Design the earth terminal for a motor starter unit. It joins two wires to the unit's steel back plate: the motor's earth, which an electrician connects on site, and the bond to the door.

The plate is painted, and offers two M5 threads. Seen from the front, and measured from the point midway between them, one is 4.3 mm left and 9.4 up, the other 4.3 right and 9.4 down. The wires arrive 30 to 40 mm above that point. Each ends in an M5 ring terminal with a palm 10 mm wide, for wire of up to 6 mm², under its own M5 x 8 screw and a conical washer 11 mm across and 1.2 thick. Both screws are worked from the front, and nothing may pierce the plate behind them. A bundle of power wires passes 45 mm above the datum.

The load is a 14 kA earth fault, for the milliseconds that the breaker takes. The cabinet is dry, with air of 0 to 50 °C. Build 3,000 a year.

Two wires need separate screws on one good conductor, and the plate behind them has to stay whole. I step a copper strip, 30 x 2 mm: its foot lies on the plate and its upper end stands clear. It is cut by laser, bent and tinned, so that the joints stay clean.

The raised end has its front face 12 mm off the plate. Press-in M5 nuts sit behind it in 6.4 mm holes. Even with no ring under it, a terminal screw ends 12 + 1.2 - 8 = 5.2 mm short of the plate.

The terminals are 14 mm apart, which leaves 3 mm between the 11 mm washers. They lie 34 mm above the datum, and the strip ends at 42, under the wire bundle. The foot has two 5.5 mm holes on the plate's threads; with two screws the bar can't turn while a terminal is tightened. Paint under the foot would leave a fault current only the screws' threads as its way into the plate. So the plate must be masked there before it is painted, or scraped bare: 30 mm wide, from 17 mm below the datum to 18 above.

The narrowest section, across both nut holes, is (30 - 12.8) x 2 = 34 mm², far more than the 6 mm² of the wire.

The part in CadQuery (millimetres):

```python
"""Earth bar."""

import cadquery as cq

SHEET, BEND_R = 2, 2  # the strip's thickness and inside bend radius
M5_CLEAR = 5.5
M4 = 4
M5 = 5
CLINCH_HOLES = {M4: 5.4, M5: 6.4}
EARTH_SCREWS = [(-4.3, 9.4), (4.3, -9.4)]
EARTH_TERMINALS = [(-7, 34), (7, 34)]
EARTH_W, EARTH_Y, EARTH_RISER, EARTH_RISE = 30, (-17, 42), 21, 12

outer_r = BEND_R + SHEET
back, front = EARTH_RISER - SHEET / 2, EARTH_RISER + SHEET / 2

bar = (
    cq.Workplane("YZ")
    .moveTo(EARTH_Y[0], 0)
    .lineTo(front - outer_r, 0)
    .tangentArcPoint((outer_r, outer_r))
    .lineTo(front, EARTH_RISE - SHEET - BEND_R)
    .tangentArcPoint((BEND_R, BEND_R))
    .lineTo(EARTH_Y[1], EARTH_RISE - SHEET)
    .lineTo(EARTH_Y[1], EARTH_RISE)
    .lineTo(back + outer_r, EARTH_RISE)
    .tangentArcPoint((-outer_r, -outer_r))
    .lineTo(back, SHEET + BEND_R)
    .tangentArcPoint((-BEND_R, -BEND_R))
    .lineTo(EARTH_Y[0], SHEET)
    .close()
    .extrude(EARTH_W / 2, both=True)
)

screws = cq.Workplane("XY").pushPoints(EARTH_SCREWS).circle(M5_CLEAR / 2).extrude(SHEET)
terminals = (
    cq.Workplane("XY", origin=(0, 0, EARTH_RISE - SHEET))
    .pushPoints(EARTH_TERMINALS)
    .circle(CLINCH_HOLES[M5] / 2)
    .extrude(SHEET)
)

result = bar.cut(screws).cut(terminals)
```
